- Cushions a quadcopter's battery against the flat underside of its frame plate, one pad on each side of the centreline. 600 a year.
- Battery: 58 x 28 mm with ends rounded by 5 mm, 46 g, soft pouch cells, centred under the plate. A rubber band pulls it up with about 14 N.
- Crashes reach 100 g.
- On each side, flush M2 screws with 4.5 mm heads lie 10 mm from the centreline, at y = -22.8, -10, 10 and 24.8 mm from the plate's centre. A hex key must reach them with the pad in place.
- The plate's nose ends at y = -27.8, with a trim of 0.9 mm beyond it.
- The plate has openings that the pads partly cover: one of 12 x 10 mm (12 across) on the centreline at y = -20.3 and another at y = 21; four triangles round the plate's centre, each with its tip 1.8 mm and its 14 mm base 8.8 mm from it; and on each side, 10 mm from the centreline, slots of 2.1 x 3.2 mm at y = -18.4 and 20.4.
- The pad must stay on the plate when the battery is changed.

Soft pouch cells want an even, yielding seat, and the pad has to stay behind when the battery leaves. Self-adhesive foam sheet, 2 mm thick, does both and only needs cutting to outline.

The pad runs from 3 to 12.5 mm off the centreline and is 50 mm long, so it supports most of the battery's length. Three notches, 4.8 mm wide and open to the outer edge, leave the screw heads free for the key. The fourth screw, at y = 24.8, lies beyond the pad's end at y = 22. Beside each notch 4.6 mm of foam remains, so the pad stays in one piece.

Two pads lie on about 750 mm² of the battery's flat top, but some 220 mm² of that spans the plate's openings with nothing behind it, so about 530 mm² bears. The band presses it with 14 / 530 = 0.026 MPa; a crash that throws the battery upward adds 0.046 x 981 = 45 N, for 0.11 MPa in all. The other side takes the same outline, cut with the sheet turned over so that the adhesive faces the plate.

The part in build123d (millimetres):

```python
"""Battery pad. The right one is the left one turned over."""

import math
from build123d import *

FOAM_T = 2
STACK = 20                                               # 20 x 20 board pattern
FOAM_X, FOAM_Y, FOAM_NOTCH = (3, 12.5), (-28, 22), 4.8
CAGE_W, SIDE_T = 18, 2
SIDE_X = (CAGE_W + SIDE_T) / 2
LEG_Y = (-17.5, 19.5)                                    # the foremost and rearmost screws lie LOCK_SET beyond these
TAB_L = 1.8
LOCK_SET = 5.3
STACK_HOLES = [(x * STACK / 2, y * STACK / 2) for y in (-1, 1) for x in (-1, 1)]
LOCK_Y, TAB_Y = ([y + math.copysign(out, y) for y in LEG_Y] for out in (LOCK_SET, TAB_L / 2))
LOCK_HOLES, TABS = ([(x, y) for y in row for x in (-SIDE_X, SIDE_X)] for row in (LOCK_Y, TAB_Y))

with BuildPart() as pad:
    with BuildSketch():
        with Locations((sum(FOAM_X) / 2, sum(FOAM_Y) / 2)):
            RectangleRounded(FOAM_X[1] - FOAM_X[0], FOAM_Y[1] - FOAM_Y[0], 1)
        with Locations([(x + FOAM_NOTCH / 2, y) for x, y in STACK_HOLES + LOCK_HOLES if x > 0]):
            SlotCenterToCenter(FOAM_NOTCH, FOAM_NOTCH, mode=Mode.SUBTRACT)      # the key reaches the screws
    extrude(amount=FOAM_T)

result = pad.part
```
